The rear half of a reversible cabinet fan carries the motor and lets the air out. Heights are from its outer face, toward the wheel.

- Motor: 850 g, flange 65 mm across, seated at 7 mm; four M4 holes on a 46 mm circle, screws 8 mm long with 3.1 mm heads. The stator may reach 110 °C.
- Motor cable: 4.5 mm across, leaving an 8 mm square outlet 20 mm off the axis, sideways. It must reach the inlet half at 86 mm radius, 4° off a diagonal, bent no tighter than 15 mm inside, clear of the wheel and not fluttering.
- Wheel: 154 mm across. No finger may reach it.
- Inlet half: joins at 35.5 mm, with 8 mm posts at radius 103 on the diagonals. They reach 1.5 mm past the joint and take 3.5 x 13 mm tapping screws with 6.6 mm heads.
- Frame: four studs on a 180 mm circle, heads 7.4 x 4 mm, necks 3.6 mm; 7° twist, locked at 33.5° and every 90°, with the diagonals at 45°. A lip 1.5 mm high, from radius 80 to 81.5 mm, centres and carries the fan. A pawl 2 mm high rises beside the flange's edge, 86.2 mm from the centre line, and locks it. Either half may face it. Nothing may stand proud.
- A terminal cover, 27 mm wide, lifts past one corner from 110 mm out.
- V0; 100,000 a year.

Heat at the motor's seat rules out ABS, so this is PA6-GF30 V0, moulded open-and-shut.

The motor plate is dished. Its 2.5 mm floor lies 4.5 mm below the outer face, which sinks the 3.1 mm screw heads and leaves 5.5 mm of thread in the motor. Eight struts, 7 mm high, carry it to the barrel. Five guard rings between them keep the gaps below 9 mm.

The cable lies in a channel 7 mm wide. Its floor separates cable and wheel, then curves down into a closed conduit, 6.2 x 4.8 mm, along the barrel. A web with a slot of about 3.8 mm squeezes the 4.5 mm sheath by some 16%, and two keepers reach over it from alternate sides. Windows under the keepers let the mould form them.

The flange has the same eight keyholes as the inlet side. Wells take the housing screws, with 1.5 mm deep sockets for the posts. One corner is cut back for the terminal cover.

CAD program (FreeCAD, mm):

```python
"""Motor housing."""

import math

import FreeCAD as App
import Part
from FreeCAD import Vector

DEPTH = 107
WALL, PLATE, PLAY = 2, 2.5, 0.2
DRAFT, RIB_DRAFT = 1, 0.6
SEAT_Z = -36
FAN_L = DEPTH + SEAT_Z
FAN_EDGE = [(92, 33), (86, 48), (86, 74)]  # half a side of the flange
BORE_R = 80
LIP = 1.5
GUARD_PITCH = 7
KEY_R, KEY_ANGLES, KEY_D, TWIST = 90, (30, 60), 9, 7  # bayonet keyholes
STUD_W = 4
NECK = 3.6
HEAD = 7.4
RAMP = PLAY + 0.05
POST_R = 103
POST_D = 8
SPIGOT = 1.5
WELL_Z = 31
DISH_R, DISH_Z, CHANNEL_W, CHANNEL_Z, LEAD_R, CONDUIT, CONDUIT_T = 37, 7, 7, 6.4, 86, (6.2, 4.8), 1.9
CABLE_D, PINCH, BEND_R, LEAD_ANGLE = 4.5, 3.8, 15, -49  # the motor's cable, its inner radius, and its way, which passes beside the post
KEEPER_T, KEEPERS, WEB_R = 1.6, [(46.5, 1), (74.5, -1)], 60  # r and side of the cable's keepers; the web that grips it between them
OUTLET_R = 20
OUTLET_W = 8
REAR_WAY = 180 - LEAD_ANGLE
STATOR_HOLES_R = 23
BOX_IN = 110
BOX_W = 27
Z = Vector(0, 0, 1)


def turned(shape, angle):
    return shape.rotated(Vector(), Z, angle)


def polar(shape, radius, count, start=0):
    """Copies around the z axis."""
    moved = shape.translated(Vector(radius, 0, 0))
    return [turned(moved, start + i * 360 / count) for i in range(count)]


def inset(height, draft):
    return height * math.tan(math.radians(draft))


def polygon(points):
    return Part.Face(Part.makePolygon(points + points[:1]))


def drafted_bar(start, length, width, height, draft):
    """A bar along x from start, widest on z = 0 if the draft is positive."""
    d = inset(height, draft)
    end, side = start + length, width / 2
    bar = Part.makeWedge(start, 0, -side, -side + d, start + d, end, height, side, side - d, end - d)
    return bar.rotated(Vector(), Vector(1, 0, 0), 90)


def drafted_disc(radius, height, draft):
    return Part.makeCone(radius, radius - inset(height, draft), height)


def rounded_rectangle(length, width, radius, z=0):
    """A wire, centred on the z axis."""
    x, y = length / 2 - radius, width / 2 - radius
    corners = [(x, y, 0), (-x, y, 90), (-x, -y, 180), (x, -y, 270)]
    arcs = [Part.makeCircle(radius, Vector(cx, cy, z), Z, a, a + 90) for cx, cy, a in corners]
    edges = []
    for arc, following in zip(arcs, arcs[1:] + arcs[:1]):
        edges += [arc, Part.makeLine(arc.Vertexes[-1].Point, following.Vertexes[0].Point)]
    return Part.Wire(edges)


def guard(radii, spokes, reach, height, spoke_height, start):
    """Rings and spokes, widest on z = 0."""
    bars = []
    top = 1.7 / 2 - inset(height, 2)
    for r in radii:
        profile = polygon([Vector(r - 1.7 / 2, 0, 0), Vector(r + 1.7 / 2, 0, 0), Vector(r + top, 0, height), Vector(r - top, 0, height)])
        bars.append(profile.revolve(Vector(), Z, 360))
    bars += polar(drafted_bar(0, reach[1] - reach[0], 2.4, spoke_height, DRAFT), reach[0], spokes, start)
    return bars[0].fuse(bars[1:])


def housing_half(way, reach):
    """Barrel and bayonet flange: the same on both housings, so that the fan mounts either way round."""
    # draws the flange tight under a stud's head
    ramp_x = HEAD / 2 + 0.5
    ramp = polygon([
        Vector(-ramp_x, y, z)
        for y, z in ((-STUD_W - 3, PLATE), (STUD_W - 1, PLATE), (STUD_W - 1, PLATE + RAMP), (-STUD_W / 2, PLATE + RAMP))
    ]).extrude(Vector(2 * ramp_x, 0, 0))

    side = [Vector(x, -y, 0) for x, y in FAN_EDGE[::-1]] + [Vector(x, y, 0) for x, y in FAN_EDGE]
    outline = [App.Rotation(Z, 90 * i).multVec(p) for i in range(4) for p in side]
    half = polygon(outline).extrude(Z * PLATE)
    half = half.makeFillet(4, [e for e in half.Edges if e.BoundBox.ZLength > PLATE / 2])
    half = half.cut(Part.makeCylinder(BORE_R + 1, PLATE))

    keyhole = Part.makeCylinder(KEY_D / 2, 2 * PLATE)
    neck = polygon([
        Vector(-NECK / 2 - 0.8, -9, 0),
        Vector(NECK / 2 + 0.1, -9, 0),
        Vector(NECK / 2 + PLAY, STUD_W / 2, 0),
        Vector(-NECK / 2 - PLAY, STUD_W / 2, 0),
    ]).extrude(Z * 2 * PLATE)
    for angle in KEY_ANGLES:
        half = half.fuse(polar(ramp, KEY_R, 4, angle + TWIST / 2))
        half = half.cut(polar(keyhole, KEY_R, 4, angle - TWIST / 2) + polar(neck, KEY_R, 4, angle + TWIST / 2))

    d = inset(FAN_L / 2, RIB_DRAFT)
    barrel = polygon([
        Vector(BORE_R, 0, 0),
        Vector(BORE_R + 2.7, 0, 0),
        Vector(BORE_R + 2.7 - d, 0, FAN_L / 2),
        Vector(BORE_R + d, 0, FAN_L / 2),
    ]).revolve(Vector(), Z, 360)
    gusset = polygon([
        Vector(BORE_R + 1, 0, PLATE),
        Vector(BORE_R + 4, 0, PLATE),
        Vector(BORE_R + 1, 0, PLATE + 3),
    ]).revolve(Vector(), Z, 360)
    half = half.fuse([barrel, gusset])

    # ribs between flange and barrel
    ribs = []
    for angle, length in ((-20, 14), (0, 9), (20, 14)):
        rib = drafted_bar(0, length, 1.8, 6, DRAFT).translated(Z * PLATE)
        ribs += polar(rib, BORE_R + 1.5, 4, angle)
    half = half.fuse(ribs).removeSplitter()

    # conduit along the barrel for the motor's cable; closed, as its hollow stops inside the outer wall
    length, width = (size + 2 * CONDUIT_T for size in CONDUIT)
    d = inset(FAN_L / 2 - PLATE, RIB_DRAFT)
    conduit = Part.makeLoft([
        rounded_rectangle(length, width, 1.2, PLATE),
        rounded_rectangle(length - 2 * d, width - 2 * d, 1.2 - d, FAN_L / 2),
    ], True, True)
    half = half.fuse(turned(conduit.translated(Vector(LEAD_R, 0, 0)), way))
    hollow = drafted_bar(LEAD_R - CONDUIT[0] / 2, reach, CONDUIT[1], FAN_L / 2, -RIB_DRAFT)
    return half.cut(turned(hollow.translated(Z * PLATE), way))


def lip_groove():
    # takes the frame's lip
    groove = Part.makeCylinder(BORE_R + LIP + PLAY, LIP + PLAY)
    return groove.cut(Part.makeCylinder(BORE_R - PLAY, LIP + PLAY))


def pinch_slot():
    """A slot that grips the sheath of the motor's cable; its flared mouth is at the origin."""
    foot = (PINCH + 0.1) / 2
    top = foot - inset(CHANNEL_Z, DRAFT)
    flare = CABLE_D / math.sqrt(2)
    profiles = [
        [(-foot, 0), (foot, 0), (top, CHANNEL_Z), (-top, CHANNEL_Z)],
        [(-flare, 0), (0, -flare), (flare, 0), (0, flare)],
    ]
    slot = [polygon([Vector(-PLATE, y, z) for y, z in points]).extrude(Vector(2 * PLATE, 0, 0)) for points in profiles]
    return slot[0].fuse(slot[1])


def lead_channel(grow):
    """The motor's cable crosses the guard in this; its floor curves down into the conduit."""
    channel = drafted_bar(
        DISH_R - 4 + 1.5 * grow, LEAD_R - DISH_R + 8 - 0.5 * grow, CHANNEL_W + 2 * grow, CHANNEL_Z + BEND_R - WALL, 3
    )
    end, floor = LEAD_R - CONDUIT[0] / 2 - grow, CHANNEL_Z + grow
    bend = Part.makeBox(end, 2 * CHANNEL_W, FAN_L, Vector(0, -CHANNEL_W, floor))
    bend = bend.makeFillet(BEND_R - grow, [e for e in bend.Edges if (e.CenterOfMass - Vector(end, 0, floor)).Length < 0.01])
    return turned(channel.cut(bend), REAR_WAY)


def keeper_windows():
    """The steel that forms the undersides of the cable's keepers comes through these."""
    window = drafted_bar(-4.4 / 2, 4.4, CHANNEL_W - PINCH + PLAY, 2 * CHANNEL_Z, -DRAFT)
    return [turned(window.translated(Vector(r, side * (PINCH / 2 - 0.15), KEEPER_T)), REAR_WAY) for r, side in KEEPERS]


# grips the cable in its channel, so that it can't flutter in the air stream
web = drafted_bar(-PLATE / 2, PLATE, CHANNEL_W + 1, CHANNEL_Z, -DRAFT).cut(pinch_slot())

housing = housing_half(REAR_WAY, CONDUIT[0]).fuse(lead_channel(WALL))
# motor plate, dished to sink the screw heads, on eight struts with guard rings
housing = housing.fuse([
    drafted_disc(DISH_R, DISH_Z, 3),
    guard(range(DISH_R + 6, BORE_R - 4, GUARD_PITCH), 8, (DISH_R - 1.5, BORE_R + 1.5), 3, DISH_Z, 22.5),
]).removeSplitter()
housing = housing.cut(drafted_disc(DISH_R - PLATE, DISH_Z - PLATE, 3))
housing = housing.cut(lead_channel(0)).cut(lip_groove())

cut_z = CHANNEL_Z + WALL
openings = polar(Part.makeCylinder(2.25, cut_z), STATOR_HOLES_R, 4)
# window for the motor's outlet and its cable
outlet = Part.Face(rounded_rectangle(OUTLET_W + 1, OUTLET_W + 1, 1.5)).extrude(Z * cut_z)
openings.append(turned(outlet.translated(Vector(OUTLET_R, 0, 0)), REAR_WAY))
passage_l = DISH_R - OUTLET_R - 0.5
passage = Part.Face(rounded_rectangle(passage_l, CHANNEL_W - 0.6, 1)).extrude(Z * cut_z)
openings.append(turned(passage.translated(Vector(OUTLET_R + passage_l / 2, 0, 0)), REAR_WAY))
# this corner is cut back, so that the terminal's cover lifts straight off
openings.append(turned(Part.makeBox(BOX_W, BOX_W, cut_z, Vector(BOX_IN - 0.3, -BOX_W / 2, 0)), 225))
housing = housing.cut(openings)

# keepers reach over the cable from alternate sides of its channel
keeper_w = CHANNEL_W - PINCH + 1
keepers = [
    turned(Part.makeBox(4, keeper_w, KEEPER_T, Vector(r - 2, side * (PINCH + 1) / 2 - keeper_w / 2, 0)), REAR_WAY)
    for r, side in KEEPERS
]
housing = housing.fuse(keepers).removeSplitter()
housing = housing.cut(keeper_windows())
housing = housing.fuse(turned(web.translated(Vector(WEB_R, 0, 0)), REAR_WAY))

# screw wells, with a socket for each post of the inlet housing
housing = housing.fuse(polar(drafted_disc(6.5, FAN_L / 2, DRAFT), POST_R, 4, 45)).removeSplitter()
housing = housing.cut(polar(drafted_disc(4.5, WELL_Z, DRAFT), POST_R, 4, 45))
socket_r = POST_D / 2 + 0.15
socket = Part.makeCone(socket_r - inset(SPIGOT, DRAFT), socket_r, SPIGOT, Vector(0, 0, FAN_L / 2 - SPIGOT))
housing = housing.cut(polar(socket, POST_R, 4, 45))
housing = housing.cut(polar(Part.makeCylinder(2, FAN_L), POST_R, 4, 45))

result = housing.removeSplitter()
Part.show(result)
```
